On a laboratory orbital shaker, three cranks carry the tray on a 12.5 mm radius. Each crank needs a weight opposite its pin.
- Balance: tray and carrier, 6.3 kg, plus half of the 4.5 kg load at top speed. Each weight supplies (6.3 + 2.25) × 12.5 / 3 = 35.6 kg mm.
- Seat: a 21.96 mm shoulder on the shaft, under a 49 mm flange 5 mm thick.
- The flange has two countersunk holes for M5 × 12 screws from above, on a 17.5 mm radius, 120° either side of the pin.
- Height: 9.9 mm from the fixed bearing housing up to the flange.
- Width: the cranks stand 225 mm apart, so each weight must stay within a 112 mm radius.
- Speed: up to 500 rpm.
- Quantity: 1,200 a year, for 400 machines.

Height is scarce and radius is not, so the weight is a flat half-round of 97 mm radius. Steel plate 7.94 mm thick leaves 2 mm above the bearing housing. The half-disc gives ⅔ × 97³ × 7.94 × 7.85×10⁻⁶ = 37.9 kg mm. A round hub of 38 mm radius closes the plate round the shaft and takes back 2.3 kg mm on the pin's side, which leaves the 35.6 kg mm needed.

Mild steel is dense and cheap, and a flat outline can be cut from plate without a dedicated tool. The 22 mm bore is then reamed to fit the shoulder, which locates the weight against its pull of 0.0356 × 52.4² = 98 N at 500 rpm.

The two M5 threads are cut in the plate itself. Through the 5 mm flange, a 12 mm screw has 7 mm of thread and doesn't come out below. The corners at the straight edge are rounded to 5 mm.

CAD program (CadQuery, mm):

```python
"""Counterweight. The three balance carrier and tray with half of the 4.5 kg that is rated at top speed."""

from math import cos, radians, sin
import cadquery as cq

SHOULDER_D = 22
WEIGHT_T = 7.94
WEIGHT_R = 97
WEIGHT_HUB = 38


def polar(radius, *angles):
    return [(radius * cos(radians(a)), radius * sin(radians(a))) for a in angles]


FLANGE_SCREWS = polar(17.5, 120, 240)

hub = cq.Workplane("XY").circle(WEIGHT_HUB).extrude(WEIGHT_T)

result = (
    cq.Workplane("XY")
    .moveTo(0, WEIGHT_R)
    .threePointArc((-WEIGHT_R, 0), (0, -WEIGHT_R))
    .close()
    .extrude(WEIGHT_T)
    .union(hub)
    .edges("|Z")
    .filter(lambda e: abs(e.Center().x) < 0.01)
    .fillet(5)
    .faces(">Z")
    .workplane(origin=(0, 0, 0))
    .hole(SHOULDER_D)
    .faces(">Z")
    .workplane(origin=(0, 0, 0))
    .pushPoints(FLANGE_SCREWS)
    .hole(5)
)
```
